- A winglet on the left of a toy vehicle, which a child tilts up and down.
- It plugs onto a small adapter plate by two tube pegs, 10 mm apart, 4.6 mm long and 7.88 mm over their ribs. They point outward, to the left.
- Adapter and fin turn together about a crosswise axis midway between the pegs. Friction holds that axis with about 80 N mm, then it slips.
- Datum: that axis, at the adapter's outer face.
- Room: 55 mm to the rear of the axis and 45 mm outward, so that the vehicle keeps to its size.
- Two spare 7.7 mm grid holes near the outer edge would let children add pieces.
- Used indoors and handled roughly; 60,000 a year.

Friction in the pivot protects this part's tip. A finger there, 47 mm from the axis, can push up or down with only 80 / 47 = 1.7 N before the fin turns, so a thin blade is enough for that.

A push straight outboard of the axis has no lever to turn the fin, so friction doesn't limit it. The leading edge stands 13 mm out from the root there. The 20 mm of 1.4 mm wall at the root yields at about 40 MPa x 20 x 1.4² / 6 = 260 N mm, which is 260 / 13 = 20 N. At 6 mm behind the axis the edge stands 20 mm out, and the wall yields at 260 / 20 = 13 N, just as the fin begins to turn. A child's hand can press with 50 N and bend it for good.

Before it is made, the whole blade should be thickened to 2.5 mm. The root then yields at 40 x 20 x 2.5² / 6 = 830 N mm. The most that it gets is from 50 N at 80 / 50 = 1.6 mm behind the axis, where the edge stands 15 mm out: 50 x 15 = 750 N mm. The strip in front of the window is only 5.4 mm wide and yields at 40 x 5.4 x 2.5² / 6 = 225 N mm; that same push lands 3 mm along it and gives 50 x 3 = 150 N mm.

It is an ABS moulding with a 1.4 mm wall, open underneath. The wall is measured upright; square to the blade's slope it is about 1.15 mm at the tip. A ridge and a slight twist stiffen the blade and give it its look. It reaches about 40 mm outward.

The root is a block 4.7 mm thick, just more than the pegs' 4.6 mm, so they don't stand out. Its two 7.7 mm holes run crosswise, across the blade's direction of draw, and need one slide in the mould. The material between them is cored out to avoid a sink mark.

Near the outer edge a shared boss carries the two spare holes, 10 mm apart. The blade's corners are rounded, with 2.4 mm at the sharp tip. The window in the blade is styling.

The model, in CadQuery:

```python
"""Left fin."""

from math import radians, tan
import cadquery as cq

PITCH = 10.0
DRAFT = 0.75
BORE, MOUTH, MOUTH_DEPTH = 7.7, 8.1, 0.4  # the grid hole and its lead-in step
GRIP = 2.8  # each core pin leaves a band this long without draft, where the hole grips
SOCKET_DEPTH = 5.2  # the root's holes: deeper than the root is thick, so they go through
LEAD = 0.3
POCKET, POCKET_WEB = [(-1.9, 3.9), (0, 1.1), (1.9, 3.9)], 1.4  # coring between two holes
FIN_WALL, FIN_ROOT, FIN_ROOT_TOP, FIN_FOOT, FIN_ROOT_ROUND = 1.4, 4.7, 6.2, -5.0, 4.6
FIN_SECTIONS = {-23: (6.2, 1.4, -6.7), 61: (35.8, 12.4, -14.3)}  # x: heights at the three stations
FIN_STATIONS = (-13, 20, 53)
FIN_KNEE = (30.2, 17.6, 9.6)  # the ridge ends here on the trailing edge
FIN_RIDGE, FIN_VALLEY = 10.0, 8.0  # radii of the blends over the ridge and at the root
FIN_OUTLINE = [(-10, 0, 0), (10, 0, 0), (10, FIN_ROOT, 0), (*FIN_KNEE[:2], 6), (42, 30, 60), (49.6, 39.4, 2.4), (20, 40, 3), (-10, 6.6, 1)]  # x, y, corner radius
FIN_WINDOW = [(3.6, 13.7), (14.3, 16.4), (22, 24), (32, 26.6), (34.2, 28.7), (17.7, 28.7)]
FIN_HOLES, FIN_BOSS = [(25, 34.6), (35, 34.6)], 9.8


def lean(height, angle=DRAFT):
    return height * tan(radians(angle))


def turned(points):
    """A body of revolution about z, from (radius, z) points."""
    return cq.Workplane("XZ").polyline(points).close().revolve(360, (0, 0), (0, 1))


def mouth(band):
    """The stepped and drafted lead-in of a grid hole, from its face at z = 0 down to its gripping band."""
    step = MOUTH_DEPTH + (MOUTH - BORE) / 2
    return [
        (MOUTH / 2, 0),
        (MOUTH / 2 - lean(MOUTH_DEPTH, 3), -MOUTH_DEPTH),
        (BORE / 2 + lean(band - step, 2), -step),
        (BORE / 2, -band),
    ]


def socket():
    """A grid hole from z = 0 down, which goes right through the fin's root."""
    return turned([(0, 0), *mouth(SOCKET_DEPTH - GRIP), (BORE / 2, -SOCKET_DEPTH), (0, -SOCKET_DEPTH)])


def boss_hole():
    """A grid hole up through a boss, whose foot is at z = 0."""
    r, high = BORE / 2, 1.5 * PITCH
    return turned([(0, 0), (r + 0.2, 0), (r, LEAD), (r, 2 * GRIP), (r + lean(high - 2 * GRIP), high), (0, high)])


def fin_form(drop):
    """All that lies under the fin's top, when it is lowered by drop: flat over the root, up to a ridge, then a twisted blade."""
    y0, _, y1 = FIN_STATIONS
    deep, rise = -45, (FIN_KNEE[2] - FIN_ROOT_TOP) / (FIN_KNEE[1] - FIN_ROOT)
    sections = []
    for x, heights in FIN_SECTIONS.items():
        start, middle, end = [(y, z - drop) for y, z in zip(FIN_STATIONS, heights)]
        sections.append(
            cq.Workplane("YZ", origin=(x, 0, 0))
            .moveTo(*start)
            .threePointArc(middle, end)
            .lineTo(y1, deep)
            .lineTo(y0, deep)
            .close()
            .val()
        )
    blade = cq.Workplane(obj=cq.Solid.makeLoft(sections, True))

    top, past, reach = FIN_ROOT_TOP - drop, y1 + 1, 2 * max(FIN_SECTIONS)
    above = (
        cq.Workplane("YZ", origin=(-reach, 0, 0))
        .polyline([(y0 - 1, top), (FIN_ROOT, top), (past, top + rise * (past - FIN_ROOT)), (past, -deep), (y0 - 1, -deep)])
        .close()
        .extrude(2 * reach)
        .edges(cq.selectors.NearestToPointSelector((0, FIN_ROOT, top)))
        .fillet(FIN_VALLEY + drop)
    )

    def slanting(edge):
        run = edge.endPoint() - edge.startPoint()
        return abs(run.x) > 0.5 and abs(run.y) > 0.5

    return blade.cut(above).edges().filter(slanting).fillet(FIN_RIDGE - drop)


def fin_pockets():
    """Coring between the root's two holes, under the adapter's plate"""
    triangle = cq.Sketch().polygon([*POCKET, POCKET[0]]).vertices().fillet(0.5)
    depth = FIN_ROOT - POCKET_WEB
    return cq.Workplane("XZ").placeSketch(triangle).extrude(-depth, taper=DRAFT).mirror("XY", union=True)


def make_right_fin():
    high = FIN_KNEE[2] + 3

    waist = PITCH - lean(FIN_ROOT_TOP - FIN_FOOT)
    back = FIN_ROOT - 0.02
    drafted = (
        cq.Workplane("YZ", origin=(-2 * PITCH, 0, 0))
        .polyline([(-1, FIN_FOOT), (back - lean(FIN_ROOT_TOP - FIN_FOOT), FIN_FOOT), (back, FIN_ROOT_TOP), (-1, FIN_ROOT_TOP)])
        .close()
        .extrude(4 * PITCH)
    )
    root = (
        cq.Workplane("XZ")
        .polyline([(-waist, FIN_FOOT), (waist, FIN_FOOT), (PITCH, FIN_ROOT_TOP), (-PITCH, FIN_ROOT_TOP)])
        .close()
        .extrude(-FIN_ROOT)
        .edges("|Y")
        .edges("<Z")
        .fillet(FIN_ROOT_ROUND)
        .intersect(drafted)
    )

    boss = (
        cq.Workplane("XY", origin=((FIN_HOLES[0][0] + FIN_HOLES[1][0]) / 2, FIN_HOLES[0][1], FIN_FOOT))
        .slot2D(PITCH + FIN_BOSS, FIN_BOSS)
        .extrude(high, taper=-DRAFT)
    )
    room = fin_form(FIN_WALL).cut(root).cut(boss)

    plan = cq.Sketch().polygon([p[:2] for p in [*FIN_OUTLINE, FIN_OUTLINE[0]]])
    for x, y, radius in FIN_OUTLINE:
        if radius:
            plan = plan.reset().vertices(cq.selectors.NearestToPointSelector((x, y, 0))).fillet(radius)
    opening = (
        cq.Workplane("XY", origin=(0, 0, -high))
        .polyline(FIN_WINDOW)
        .close()
        .extrude(2 * high)
        .edges("|Z")
        .fillet(0.25)
    )
    part = (
        cq.Workplane("XY", origin=(0, 0, -high))
        .placeSketch(plan.reset())
        .extrude(2 * high)
        .cut(opening)
        .intersect(fin_form(0))
        .cut(room)
    )

    for x, y in FIN_HOLES:
        part = part.cut(boss_hole().translate((x, y, FIN_FOOT)))
    for x in (-PITCH / 2, PITCH / 2):
        part = part.cut(socket().rotate((0, 0, 0), (1, 0, 0), 90).translate((x, 0, 0)))
    return part.cut(fin_pockets())


result = make_right_fin().mirror("XZ")
```
